The shaft of an upright slurry pump turns at 2890 rpm in two ball bearings inside an iron frame. This part closes the frame's top and holds the upper bearing down by its outer ring.

Datum: the frame's top face, 128 mm across, with four M6 threads on a 112 mm circle. The bore is 95 mm, and the bearing's outer ring lies 6 mm down in it. Only the ring's face outside 85 mm diameter may be touched. The shaft narrows from 60 mm at the bearing to 38 mm within the next 3 mm.

A coupling 80 mm across begins 15 mm above the datum, and a housing with a 130 mm bore is later lowered over the part.

A spring under the lower bearing pushes up with 450 N, and the impeller with an estimated 400 N. The air here is damp, but no slurry reaches it. Yearly need: 50.

The cap must press on a narrow ring and stay clear of everything that turns. I turn it from mild steel bar and zinc plate it, which is enough in damp air.

A spigot 6 mm long reaches down to the bearing. It measures 94.9 mm outside, so it enters the 95 mm bore freely, and is hollowed to 85 mm, so it touches only the outer ring. The spring under the lower bearing takes up small errors in its length.

The plate is 8 mm thick and 128 mm across, which leaves 1 mm all round inside the housing. Four 6.6 mm holes take M6 screws. Together they hold at most 450 + 400 = 850 N, about 0.21 kN each. Their heads end 14 mm above the frame, outside the coupling.

The shaft passes through a 39 mm bore with 0.5 mm all round. No slurry gets here, so a rubbing seal isn't needed. Rim, spigot and bore are turned in one chucking, which keeps them true to each other.

The part in CadQuery (millimetres):

```python
"""Bearing cap."""

import cadquery as cq

PUMP_BEARING = (60, 95, 18)
CAP_D = 128
CAP_T = 8
CAP_BOLTS = 112
CAP_SPIGOT, CAP_RECESS = 6, 85  # the upper outer ring bears on the spigot
SHAFT_D = 38

spigot = PUMP_BEARING[1] / 2 - 0.05

result = (
    cq.Workplane("XZ")
    .polyline([
        (SHAFT_D / 2 + 0.5, 0),
        (CAP_RECESS / 2, 0),
        (CAP_RECESS / 2, -CAP_SPIGOT),
        (spigot - 0.5, -CAP_SPIGOT),
        (spigot, 0.5 - CAP_SPIGOT),
        (spigot, 0),
        (CAP_D / 2, 0),
        (CAP_D / 2, CAP_T),
        (SHAFT_D / 2 + 0.5, CAP_T),
    ])
    .close()
    .revolve(360, (0, 0, 0), (0, 1, 0))
    .faces(">Z")
    .workplane(origin=(0, 0, 0))
    .polarArray(CAP_BOLTS / 2, 45, 360, 4)
    .hole(2 * 3.3)
)
```
